- Hinge pin for one folding blade of a drone propeller.
- Datum: underside of the aluminium hub plate, z up along the hinge.
- Hub plate: 10.00 mm hole from z 0 to 4.4. Springs and a washer with 10.2 mm bores lie above it.
- Blade: bronze bush with a 10.0 mm bore, z 6.8 to 20.3. It must turn freely by hand and never be pinched.
- Upper bridge, aluminium: underside at z 21.3, with a 10 mm socket up to z 24.8. An M6 × 12 screw comes down from its top at z 27.5.
- The motor's cover lies 3.5 mm below the plate and turns with it.
- Load: the blade pulls sideways with 4.8 kN.
- Outdoors and wet. 2,000 a year.

The blade's 4.8 kN is shared by plate and bridge, about 2.4 kN each. With a lever of about 7 mm, the threaded section of 84 mm³ sees 2,400 × 7 / 84 = 200 MPa. Stainless 420 at 34 HRC bears that with ample margin and resists wear from the bush.

The sleeve is 24.8 mm long above the plate's underside, so the bridge's socket lands on its end. The M6 screw then clamps bridge to sleeve, and the blade keeps its clearance. The thread is 11 mm deep, of which the screw uses 9.3 mm.

The lowest 4.2 mm is 10.03 mm across and presses into the plate. The rest is ground to 9.95 mm, to run in the bush. A head 15 mm across and 2 mm thick stops the sleeve from being drawn upward, and still clears the motor's cover by 1.5 mm. Two flats, 13 mm apart, take a spanner.

The model, in build123d:

```python
"""Pivot sleeve."""

import math
from build123d import *

plate_z = 99.5
plate_top = 105
friction_t = 1
fold_play = 0.3
disc_high = 0.7
recess_deep = 2 * disc_high - fold_play
root_z, root_t = plate_top + fold_play + friction_t, 13.5
bridge_z = root_z + root_t + friction_t
sleeve_d, sleeve_head_d, sleeve_head_t, sleeve_flats, sleeve_socket = 10, 15, 2, 13, 3.5
TAP_DRILL = {2.5: 2.05, 3: 2.5, 4: 3.3, 5: 4.2, 6: 5}
PITCH = {2.5: 0.45, 3: 0.5, 4: 0.7, 5: 0.8, 6: 1}


def half_section(points):
    """The outline (radius, height) of a turned piece."""
    return Plane.XZ * Face(Wire.make_polygon(points))


def drilled_deep(size, thread):
    return thread + 2 * PITCH[size]


def tapped_hole(size, thread):
    """A blind tapped hole from the origin toward -z: the thread, its run-out and the drill's point."""
    r, deep = TAP_DRILL[size] / 2, drilled_deep(size, thread)
    points = [(0, 0), (size / 2, 0), (size / 2, -thread), (r, -thread), (r, -deep), (0, -deep - r * math.tan(math.radians(20)))]
    return Solid.revolve(half_section(points), 360, Axis.Z)


sleeve_long, sleeve_thread = bridge_z + sleeve_socket - plate_z, 11
sleeve_seat = plate_top - plate_z - recess_deep + 0.2
sleeve_outside = [(sleeve_head_d / 2, -sleeve_head_t), (sleeve_head_d / 2, 0), (sleeve_d / 2 + 0.015, 0), (sleeve_d / 2 + 0.015, sleeve_seat - 0.4), (sleeve_d / 2 - 0.025, sleeve_seat),
                  (sleeve_d / 2 - 0.025, sleeve_long - 0.4), (sleeve_d / 2 - 0.425, sleeve_long)]

with BuildPart() as sleeve:
    revolve(half_section([(0, -sleeve_head_t)] + sleeve_outside + [(0, sleeve_long)]), Axis.Z)
    Box(sleeve_flats, sleeve_head_d + 1, 3 * sleeve_long, mode=Mode.INTERSECT)
    with Locations((0, 0, sleeve_long)):
        add(tapped_hole(6, sleeve_thread), mode=Mode.SUBTRACT)

result = sleeve.part
```
